- Holds the lamps, cameras and circuit board of a robot's tilting head.
- Datum: the tilt axis along x; y forward, z up.
- Tilt servo's horn: 28 mm disc facing +x at x = 25.5, four M3 on a 20 mm circle. The servo's body lies at x = ±20.5, y = ±20, z from −50 to 12. Tilt runs from −90° to 30°.
- Two lamps, 58 × 36 × 24 mm, M3 threads on top, 36 mm apart.
- Depth camera 124 × 30 mm, M3 threads 45 mm apart in its back; thermal camera 42 × 26 mm, M3 16 mm apart. Both need a lead from behind.
- Board 200 × 24 mm, four M3 screws at x = ±94 and ±20.
- About 0.4 kg in all; shocks of 10 g.
- Yearly need: 2.

Five units need mounting faces in three directions round one axis. In sheet metal that takes several brackets; printed in PA12 it is one piece, with no tool to pay for at two a year.

A 200 × 42 × 6 mm bar lies 25 mm above the axis, where the servo's corner, sweeping at 23.3 mm, clears it. The lamps hang under it. A 4 mm back rises from the bar, with the cameras side by side on top and the board behind on four bosses with M3 heat-set inserts. Two 7 mm holes pass the cameras' leads. Four 3 mm ribs brace back and bar.

One 10 mm thick ear reaches down to the horn. At 10 g the head pulls 39 N about 30 mm to the side of it: 1.2 N m, or roughly 2.4 MPa in the ear, which is little for PA12.

CAD program (CadQuery, mm):

```python
"""Head frame. About the tilt axis: a bar for the lamps, and a back for the board and the two cameras."""

import cadquery as cq

BOTH = (1, -1)
CLEAR = {3: 3.4, 4: 4.5, 5: 5.5, 6: 6.6, 8: 9.0}
INSERT_D = 4
INSERT_L = 6
SERVO_T = 41
HORN_T = 5
HORN_PCD = 20
NECK_T = 10
HEAD_W = 200
BAR_Z = 25
BAR_T = 6
BACK_Y = -14
BACK_T = 4
HEAD_BOARD_Z = 49
LAMP_X = 71
HEAD_BOARD_HOLES = (-94, -20, 20, 94)
DEPTH_CAMERA = (124, 30, 24)
DEPTH_X = -36
THERMAL_CAMERA = (42, 26, 30)
THERMAL_X = 58
CAMERAS_Z = 62


def shifted(points, by):
    return [(x + by[0], y + by[1]) for x, y in points]


CAMERA_HOLES = 16
PAIR = [(s * CAMERA_HOLES / 2, 0) for s in BOTH]
HEAD_BOARD_Y = BACK_Y - 4
HEAD_BOARD_POINTS = [(x, HEAD_BOARD_Z) for x in HEAD_BOARD_HOLES]
CAMERA_LEAD_Z = 81
CAMERA_LEADS = ((-9, DEPTH_X), (34, THERMAL_X - 15))
LAMP_POINTS = [(s * LAMP_X + x, 8) for s in BOTH for x in (-18, 18)]
TOP_CAMERA_POINTS = [(DEPTH_X + s * 22.5, CAMERAS_Z + DEPTH_CAMERA[1] / 2) for s in BOTH] + shifted(PAIR, (THERMAL_X, CAMERAS_Z + THERMAL_CAMERA[1] / 2))

horn_x = SERVO_T / 2 + HORN_T
back_plane = cq.Workplane("XZ", origin=(0, BACK_Y, 0))

# bar
frame = cq.Workplane("XY", origin=(0, 0, BAR_Z)).box(HEAD_W, 42, BAR_T, centered=(True, True, False))

# back, with a rounded plate behind each camera
frame = frame.union(
    back_plane.center(0, (BAR_Z + CAMERAS_Z) / 2).rect(HEAD_W, CAMERAS_Z - BAR_Z).extrude(-BACK_T)
)
for x, (w, h, _) in ((DEPTH_X, DEPTH_CAMERA), (THERMAL_X, THERMAL_CAMERA)):
    plate = (
        back_plane.center(x, CAMERAS_Z + h / 2 - 2)
        .rect(w, h + 4)
        .extrude(-BACK_T)
        .edges("|Y")
        .fillet(2)
    )
    frame = frame.union(plate)

# ribs
for x in (-HEAD_W / 2, -40, 37, HEAD_W / 2 - 3):
    rib = (
        cq.Workplane("YZ", origin=(x, 0, 0))
        .polyline([(BACK_Y + 1, BAR_Z + 1), (18, BAR_Z + 1), (18, BAR_Z + BAR_T), (BACK_Y + 1, CAMERAS_Z - 1)])
        .close()
        .extrude(3)
    )
    frame = frame.union(rib)

# neck down to the servo's horn
neck = (
    cq.Workplane("YZ", origin=(horn_x, 0, 0))
    .polyline([(-15, -15), (15, -15), (19, BAR_Z + 1), (-19, BAR_Z + 1)])
    .close()
    .extrude(NECK_T)
    .edges("|X")
    .edges("<Z")
    .fillet(14)
)
frame = frame.union(neck)

# holes for the horn, the lamps, the cameras and their leads
frame = (
    frame.copyWorkplane(cq.Workplane("YZ", origin=(horn_x + NECK_T, 0, 0)))
    .polarArray(HORN_PCD / 2, 0, 360, 4)
    .hole(CLEAR[3], NECK_T + 1)
    .copyWorkplane(cq.Workplane("XY", origin=(0, 0, BAR_Z + BAR_T)))
    .pushPoints(LAMP_POINTS)
    .hole(CLEAR[3], BAR_T + 1)
    .copyWorkplane(back_plane)
    .pushPoints(TOP_CAMERA_POINTS)
    .hole(CLEAR[3], BACK_T + 1)
    .copyWorkplane(back_plane)
    .pushPoints([(x, CAMERA_LEAD_Z) for _, x in CAMERA_LEADS])
    .hole(7, BACK_T + 1)
)

# bosses for the board: seats of M3 heat-set inserts, with room for the screw's tip
frame = frame.union(
    back_plane.pushPoints(HEAD_BOARD_POINTS).circle(3.5).extrude(BACK_Y - HEAD_BOARD_Y)
)
frame = (
    frame.copyWorkplane(cq.Workplane("XZ", origin=(0, HEAD_BOARD_Y, 0)))
    .pushPoints(HEAD_BOARD_POINTS)
    .hole(INSERT_D, INSERT_L + 2)
)

result = frame
```
